The seam between a pool robot's body and its top cover has to be closed all round. The inside is under slight suction, and unfiltered leakage there wastes pump power.

Heights are from the floor. The body's rim lies at 183 mm and the cover's at 191 mm. Both step up by 14 mm in the middle of the front and the rear, on a slope from x = ±96 to ±86. Seen from above, the cover's rim is 330 mm wide and 366 mm long with bowed ends, 368 mm at the middle panel. The rim walls are about 3 mm thick, and the body's lies up to 3 mm further in at the ends.

Four cover bosses, 8 mm in diameter, pass the seam just inside it at x = ±64, y = ±165. They seat on the body and so set the gap. The side plates stand at x = ±166. The cable leaves over the seam in the middle of the rear (x = 0, +y), in a bend guard 18 mm in diameter with its axis at 214 mm. The cover's rim is notched for it, 19.5 mm wide at the mouth.

Chlorine, salt, sun. 6,000 a year; it must go in without glue.

A soft ring, squeezed between the two rims, closes a seam that steps up and down. EPDM of 50 Shore A bears chlorine and sun. The ring is pressed to shape in a mould, as a straight cord wouldn't follow the steps.

The gap is 8 mm. The ring is 9 mm high, so the cover squeezes it by 1 mm. That seals, and friction then holds it against the suction. The bosses stop the cover, so the squeeze is the same on every robot.

At the cable a flat top wouldn't seal. The bend guard would press on it, but on each side under the guard about 15 mm² of the cover's notch of 19.5 mm would stay open. So the ring has two cheeks on its top there. They are 0.3 mm wider on each side than the closer notch asked for below, so that the cover presses them onto the guard. Their hollow has the guard's radius of 9 mm, but its axis lies at 215 mm, 1 mm above the guard's, and their tops lie at 212 mm, as guard and cover press the ring's top down by 1 mm. Fitted, they end at 211 mm, where notch and guard are still 0.4 mm apart; above that about 0.2 mm² is left on each side. As the cheeks' flanks lean by 3.5°, pressed down by 1 mm they are still 0.24 mm wider on each side than the notch. This squeeze displaces 0.24 x 6 = 1.4 mm² of rubber on each side, more than enough to fill it.

Over the guard the ring can't reach. There the notch of 19.5 mm leaves a slit of 0.2 to 0.4 mm, about 9 mm² in all. The cover's designer is asked, before the moulds are made, to close the notch in to a radius of 8.7 mm round the guard's axis, so that it squeezes the guard's upper half by 0.3 mm; its mouth is then 18.5 mm wide. Without that the slit stays open, and so does a gap of about 0.3 mm beside each cheek. The model below shows the ring alone, not the cover's notch.

The band is 5.5 mm wide along the sides and about 7 mm or more at the ends, so it covers both walls where they don't quite line up. At the sides it ends at x = 165.5, just clear of the side plates.

Four eyes, 3 mm thick with 9.6 mm holes, slip round the cover's bosses. They hold the ring in place during assembly without glue.

The model, in CadQuery:

```python
"""Bumper."""

import math
import cadquery as cq

WALL = 3
RIM_Z = 183
RIM_STEP = 14
BUMPER_H = 8
BUMPER_SQUEEZE = 1  # the cover's rim presses the bumper by so much, which holds it against the suction
GUARD_D = 18
EXIT_Z = RIM_Z + RIM_STEP + BUMPER_H + GUARD_D / 2  # axis of the cable's bend guard
NOTCH_W, SHUT_OFF = 18.5, 3.5  # mouth of the cover's notch round the guard, as asked of its designer, and the lean of its flanks
CHEEK_Z, CHEEK_SQUEEZE = 212, 0.3  # top of the cheeks under the guard, and how much wider than the notch each of them is moulded
COVER_SCREWS = [(i * 64, j * 165) for i in (-1, 1) for j in (-1, 1)]
COVER_ROWS = [(188, 165, 183, 28, 24, 85, 186, 3), (205, 164.7, 180, 27, 24, 86, 184, 3.2), (230, 164.2, 164, 23, 24, 91, 171, 3.8), (260, 163.6, 137, 16, 24, 97, 145, 4.1), (287, 163, 110, 9, 22, 101, 115, 4.4)]
PANEL_X = 106
PANEL_BOW = 5


def bowed(x, y, bow, r):
    """The robot seen from above: straight sides, bowed ends, round corners."""
    return (
        cq.Workplane("XY", origin=(0, 0, RIM_Z))
        .moveTo(x, bow - y)
        .lineTo(x, y - bow)
        .threePointArc((0, y), (-x, y - bow))
        .lineTo(-x, bow - y)
        .threePointArc((0, -y), (x, bow - y))
        .close()
        .extrude(30)
        .edges("|Z")
        .fillet(r)
    )


def panelled(x, y, bow, r, panel_x, panel_y):
    """The same with a raised panel at both ends, whose flanks end at PANEL_X."""
    big = (x * x + bow * bow) / (2 * bow)

    def on_bow(u):
        return y - big + math.sqrt(big * big - u * u)

    shoulder, foot, edge = y - bow, on_bow(PANEL_X), panel_y - PANEL_BOW
    mid = (x + PANEL_X) / 2
    return (
        cq.Workplane("XY", origin=(0, 0, RIM_Z))
        .moveTo(x, -shoulder)
        .lineTo(x, shoulder)
        .threePointArc((mid, on_bow(mid)), (PANEL_X, foot))
        .lineTo(panel_x, edge)
        .threePointArc((0, panel_y), (-panel_x, edge))
        .lineTo(-PANEL_X, foot)
        .threePointArc((-mid, on_bow(mid)), (-x, shoulder))
        .lineTo(-x, -shoulder)
        .threePointArc((-mid, -on_bow(mid)), (-PANEL_X, -foot))
        .lineTo(-panel_x, -edge)
        .threePointArc((0, -panel_y), (panel_x, -edge))
        .lineTo(PANEL_X, -foot)
        .threePointArc((mid, -on_bow(mid)), (x, -shoulder))
        .close()
        .extrude(30)
        .edges("|Z and (>X or <X)")
        .fillet(r)
    )


def under_rim(z):
    """All below the seam of body, bumper and cover, which steps up in the middle."""
    half = [(300, -100), (300, z), (96, z), (86, z + RIM_STEP)]
    return (
        cq.Workplane("XZ")
        .polyline(half + [(-u, v) for u, v in reversed(half)])
        .close()
        .extrude(300, both=True)
    )


_, x, y, bow, r, panel_x, panel_y, _ = COVER_ROWS[0]
bumper = panelled(x + 0.5, y + 2, bow, r, panel_x, panel_y + 2).cut(bowed(x - 5, y - 5, bow - 1, r - 4))

# eyes round the cover's bosses
eye = (
    cq.Workplane("XY")
    .box(16, 20, WALL, centered=(True, True, False))
    .edges("|Z and <Y")
    .fillet(7)
)
for u, v in COVER_SCREWS:
    turned = eye if v > 0 else eye.rotate((0, 0, 0), (0, 0, 1), 180)
    bumper = bumper.union(turned.translate((u, v + math.copysign(2, v), RIM_Z + RIM_STEP)))
bumper = bumper.cut(
    cq.Workplane("XY", origin=(0, 0, RIM_Z)).pushPoints(COVER_SCREWS).circle(9.6 / 2).extrude(210 - RIM_Z)
)

# two cheeks fill the cover's notch under the bend guard; their hollow lies higher than the guard by the squeeze
half = NOTCH_W / 2 + CHEEK_SQUEEZE
cheek_foot = RIM_Z + RIM_STEP + BUMPER_H
cheeks = (
    cq.Workplane("XY", origin=(0, 175, cheek_foot))
    .rect(2 * half, 50)
    .extrude(CHEEK_Z - cheek_foot, taper=SHUT_OFF)
)
guard = (
    cq.Workplane("XZ", origin=(0, 200, EXIT_Z + BUMPER_SQUEEZE))
    .circle(GUARD_D / 2)
    .extrude(50)
)
bumper = (
    bumper.intersect(under_rim(RIM_Z + BUMPER_H + BUMPER_SQUEEZE).union(cheeks))
    .cut(guard)
    .cut(under_rim(RIM_Z))
)

result = bumper
```
